Two identical plates, one turned 180° about a central hub, lock a wafer pod's door: 10,000 a year. Sizes are in mm from the hub's axis, x outward, with the plate out.
- A 6 mm crank pin at radius 13.36 turns from 74° to 4° off x. It slides the plate out 6.5 in the first 32°, then must leave it still.
- A ramp then lifts a follower (shank 4.1) at x 26.8. Until then the ramp stands in the plate's way at radius 24.5 to 28.5, y above 6.5.
- The plate rocks on supports at x 83, y ±48, with 3.2 between them, and draws the door up 0.8.
- Withdrawn, it stays inside x 102. Out, it holds on sills 13 wide from x 102.6, at y ±40 and ±56.
- It is guided by a 7 mm boss at x 39, and kept from swinging by ribs outside its arms at x 87, with faces at y ±61.2. It clears a 10.6 mm boss at x 80.
- Load on the sills up to 75 N a plate; 30,000 openings, no grease.

Sliding and pulling happen one after the other, so the crank slot has two parts: a straight leg that pushes the plate out, and an arc about the hub in which the pin runs on without moving it.

The plate is blanked from 3 mm 7075-T6. Taken as a beam 50 mm wide, it lets the fingers give 75 x 22² x 78 / (3 x 70,000 x 112) = 0.12 mm. A plastic 30 times less stiff would give more than the whole 0.8 mm of pull. Hard anodising resists wear in the dry slots. The follower's hole is reamed to 4 mm, for a 0.1 mm press fit.

The heel slants by 22°, which leaves 2.9 mm of metal beside the crank slot; cut square at x 6.9, it would break into the slot. The neck is cut back to y 6 for the ramp. Further out the plate forks round the boss at x 80, and each arm ends in two 10 mm fingers, one per sill. They reach x 107, 4.4 mm past the sills' edge.

The part in FreeCAD (millimetres):

```python
"""Latch plate."""

import math

import FreeCAD as App
import Part
from FreeCAD import Vector

PLAY = 0.2
BOSS_D = 7
DOOR_X = 204
GUIDE_BOSS_X = 39
DRIVE_PCD = 26.72
LOCKED, LATCH_TURN = 4, 70  # SEMI E19.4: the pins stand 86 and 16 degrees from y
OVERTRAVEL, SLOT_SPARE = 1, 0.6  # the stops lie beyond the port's own turn
DWELL = 38  # over these last degrees the plates only rock
CRANK_R = DRIVE_PCD / 2
CRANK_SLOT_W = 6.5
STROKE, TIP_RECESS = 6.5, 1.5
HUB_R = 31
TRACK_R = 26.5
FOLLOWER_X = 26.8
SHANK_D = 4
PLATE_T = 3
NOSE_Y = 20
NECK_Y = 6
HEEL_Y = -8
HEEL_ANGLE = 22
FORK_X = 64
NOSE_X, NECK_X = 15, 19.5
ARM_Y, FINGER_W, FINGER_GAP, FINGER_L = 48, 10, 6, 12
ARM_W = 2 * FINGER_W + FINGER_GAP
TIP_X = DOOR_X / 2 - TIP_RECESS + STROKE
FULCRUM_X = 83


def line(a, b):
    return Part.LineSegment(a, b).toShape()


def arc(a, mid, b):
    return Part.Arc(a, mid, b).toShape()


def polar(r, angle):
    """Point at this radius and angle about the hub's axis."""
    return Vector(r * math.cos(math.radians(angle)), r * math.sin(math.radians(angle)), 0)


def plate_outline():
    """Corners of the latch plate as (x, y, radius), from the hub's axis with the fingers out. The ramp rises beside its neck."""
    heel_x = lambda y: STROKE + 2 * PLAY - y * math.tan(math.radians(HEEL_ANGLE))
    inner, outer, notch = ARM_Y - ARM_W / 2, ARM_Y + ARM_W / 2, FINGER_GAP / 2
    arm = [(FULCRUM_X + 5, inner, 5), (TIP_X, inner, 2), (TIP_X, ARM_Y - notch, 2), (TIP_X - FINGER_L, ARM_Y - notch, 2),
           (TIP_X - FINGER_L, ARM_Y + notch, 2), (TIP_X, ARM_Y + notch, 2), (TIP_X, outer, 2), (FULCRUM_X - 5, outer, 5)]
    return [(heel_x(NOSE_Y), NOSE_Y, 2), (heel_x(HEEL_Y), HEEL_Y, 2), (TRACK_R, HEEL_Y, 5), *[(x, -y, r) for x, y, r in reversed(arm)],
            (FORK_X, 0, 8), *arm, (HUB_R + 5, NOSE_Y, 5), (HUB_R, NECK_Y, 2), (NECK_X, NECK_Y, 2), (NOSE_X, NOSE_Y, 6)]


def rounded_face(corners):
    """Face of a polygon whose corners (x, y, radius) are rounded."""
    points = [Vector(x, y, 0) for x, y, _ in corners]
    rounds = []
    for i, (_, _, r) in enumerate(corners):
        p = points[i]
        u = (points[i - 1] - p).normalize()
        v = (points[(i + 1) % len(points)] - p).normalize()
        half = u.getAngle(v) / 2
        t = r / math.tan(half)
        mid = p + (u + v).normalize() * (r / math.sin(half) - r)
        rounds.append((p + u * t, mid, p + v * t))
    edges = []
    for i, (a, mid, b) in enumerate(rounds):
        edges += [arc(a, mid, b), line(b, rounds[(i + 1) % len(rounds)][0])]
    return Part.Face(Part.Wire(edges))


def guide_slot():
    """Its ends and its width."""
    return Vector(GUIDE_BOSS_X - SLOT_SPARE, 0, 0), Vector(GUIDE_BOSS_X + STROKE + SLOT_SPARE, 0, 0), BOSS_D + PLAY


def crank_slot():
    """A straight leg, in which the crank slides the plate, and an arc about the hub, in which it leaves it still."""
    w, r = CRANK_SLOT_W / 2, 2
    inner, outer = CRANK_R - w, CRANK_R + w
    first, last = LOCKED + DWELL, LOCKED - 2 * OVERTRAVEL
    middle = (first + last) / 2
    knee = polar(CRANK_R, first)
    end = polar(CRANK_R, LOCKED + LATCH_TURN) + Vector(STROKE, 0, 0)
    along = (end - knee).normalize()
    side = Vector(along.y, -along.x, 0)
    end = end + along * SLOT_SPARE

    # the round between the leg and the arc touches both
    p = knee + side * (w + r)
    d = p.dot(along)
    centre = p + along * (math.sqrt(d**2 - p.dot(p) + (outer + r)**2) - d)
    on_leg = centre - side * r
    on_arc = centre * (outer / (outer + r))
    on_round = centre + (on_leg + on_arc - centre * 2).normalize() * r

    knee_in = polar(inner, first)
    knee_leg = knee - side * w
    knee_mid = knee + (knee_in + knee_leg - knee * 2).normalize() * w
    return Part.Face(Part.Wire([
        line(knee_leg, end - side * w),
        arc(end - side * w, end + along * w, end + side * w),
        line(end + side * w, on_leg),
        arc(on_leg, on_round, on_arc),
        arc(on_arc, polar(outer, middle), polar(outer, last)),
        arc(polar(outer, last), polar(CRANK_R, last) + polar(w, last - 90), polar(inner, last)),
        arc(polar(inner, last), polar(inner, middle), knee_in),
        arc(knee_in, knee_mid, knee_leg),
    ]))


start, end, width = guide_slot()
up, out = Vector(0, width / 2, 0), Vector(width / 2, 0, 0)
guide = Part.Face(Part.Wire([
    line(start - up, end - up),
    arc(end - up, end + out, end + up),
    line(end + up, start + up),
    arc(start + up, start - out, start - up),
]))

thickness = Vector(0, 0, PLATE_T)
plate = rounded_face(plate_outline()).extrude(thickness)
plate = plate.cut(guide.extrude(thickness))
plate = plate.cut(crank_slot().extrude(thickness))
plate = plate.cut(Part.makeCylinder(SHANK_D / 2, PLATE_T, Vector(FOLLOWER_X, 0, 0)))

result = plate
Part.show(result)
```
